A ball nut pushes a machine saddle through this block, with up to 22 kN if the saddle runs into its stops. From the screw's axis: the saddle's underside is 42 mm above, with holes for M10 screws at ±35 across and ±18 along, and slots for two 10 mm dowels at ±26 across; the nut has a body 50 mm in diameter and 48 long, and a flange with six holes for M8 screws on a 65 mm circle, at 0 and ±45° from level on each side. The block runs in a trough 135 mm wide whose floor is 40 mm down, where stops 25 mm square with 14 mm buffers fill both lower corners, and a sensor face 62.7 mm to the side and 25 down must detect it within 2 mm. Saddle and screw heights differ by about 0.13 mm from bed to bed. Yearly need: 24.

If the nut's seat were tight, a height error of 0.13 mm would bend the screw. The bore is therefore 50.5 mm, 0.25 mm clear all round: the screw finds the nut's place, and then the flange screws are tightened.

The block is milled from C45, 70 mm long. It is 96 mm wide at the saddle, and two ears widen it to 123 mm at the bottom. The ears reach 33 mm down, so they meet both stops squarely, and their sides pass the sensor at 1.2 mm. Round the buffers about 375 mm² of steel touches, so 22 kN gives some 60 MPa.

Two pressed dowels take the thrust, at 140 MPa of shear if the screws' grip is ignored. Bore, outline and flange threads are cut in one set-up, which keeps the flange's face square to the bore.

The model, in FreeCAD:

```python
"""Nut housing."""

import math
import FreeCAD as App
import Part
from FreeCAD import Vector

DOWEL_GRIP = 0.03
BED_WIDTH = 200
SKIM = 0.5  # ground off a welded beam wherever it seats
TROUGH_T = 5
LIP_W = TROUGH_T - SKIM
RAIL_W = 28
GUIDE_H = 42
NUT_D = 50
NUT_CIRCLE = 65
NUT_FLOAT = 0.25  # a side: a bed's nut is lined up by its screw at the rear stop, and its flange screws are tightened there
HOUSING_W, HOUSING_L, HOUSING_UNDER = 96, 70, 33
HOUSING_BOLT_X, HOUSING_BOLT_Y, HOUSING_DOWEL_X, HOUSING_DOWEL_L = 35, 18, 26, 40
EAR_Z, EAR_GAP = -12, 6  # the ears meet the stops and work the switches
PITCH = {8: 1.25, 10: 1.5}
PY = Vector(0, 1, 0)
NZ = Vector(0, 0, -1)
BOTH = (-1, 1)


def tapped(at, way, size, depth):
    """Cutters for tapped holes: the tapping drill and the thread."""
    pitch = PITCH[size]
    d = round(size - pitch + 0.01, 1)
    cutters = []
    for p in at:
        cutters.append(Part.makeCylinder(d / 2, depth + round(3 * pitch), p, way))
        cutters.append(Part.makeCylinder(size / 2, depth, p, way))
    return cutters


def dowelled(at, way, size, depth, fit):
    """Cutters for reamed dowel holes, countersunk at the mouth."""
    d, sink = round(size + fit, 2), size + 1
    cutters = []
    for p in at:
        cutters.append(Part.makeCylinder(d / 2, depth, p, way))
        cutters.append(Part.makeCone(sink / 2, d / 2 - 0.5, (sink - d) / 2 + 0.5, p, way))
    return cutters


def circle_of(d, angles):
    return [(d / 2 * math.cos(math.radians(a)), d / 2 * math.sin(math.radians(a))) for a in angles]


def corners_of(u, v):
    return [(-u, -v), (u, -v), (u, v), (-u, v)]


def edges_along_y(shape, x, z_max):
    """The lengthwise edges at x on either side, up to z_max."""
    found = []
    for e in shape.Edges:
        c = e.CenterOfMass
        if abs(c.y) < 1e-4 and abs(abs(c.x) - x) < 1e-4 and c.z < z_max + 1e-4:
            found.append(e)
    return found


NUT_BOLTS = circle_of(NUT_CIRCLE, (-45, 0, 45, 135, 180, 225))
HOUSING_NUT = tapped([Vector(x, -HOUSING_L / 2, z) for x, z in NUT_BOLTS], PY, 8, 16)
HOUSING_BOLTS = corners_of(HOUSING_BOLT_X, HOUSING_BOLT_Y)
HOUSING_TOP = tapped([Vector(x, y, GUIDE_H) for x, y in HOUSING_BOLTS], NZ, 10, 21)
HOUSING_DOWELS = dowelled([Vector(s * HOUSING_DOWEL_X, 0, GUIDE_H) for s in BOTH], NZ, 10, HOUSING_DOWEL_L / 2 + 1, -DOWEL_GRIP)

trough_x = BED_WIDTH / 2 - RAIL_W - LIP_W
ear = trough_x - EAR_GAP
r, end = NUT_D / 2 + NUT_FLOAT, HOUSING_L / 2

half = [(ear, -HOUSING_UNDER), (ear, EAR_Z), (HOUSING_W / 2, EAR_Z), (HOUSING_W / 2, GUIDE_H)]
corners = half + [(-x, z) for x, z in reversed(half)]
points = [Vector(x, -end, z) for x, z in corners]
housing = Part.Face(Part.makePolygon(points + points[:1])).extrude(PY * HOUSING_L)
housing = housing.makeFillet(11, edges_along_y(housing, HOUSING_W / 2, EAR_Z))
housing = housing.makeFillet(2, edges_along_y(housing, ear, EAR_Z))

bore = Part.makeCylinder(r, HOUSING_L, Vector(0, -end, 0), PY)
lead_in = Part.makeCone(r + 0.8, r, 0.8, Vector(0, -end, 0), PY)
for cutter in [bore, lead_in] + HOUSING_NUT + HOUSING_TOP + HOUSING_DOWELS:
    housing = housing.cut(cutter)

result = housing
Part.show(result)
```
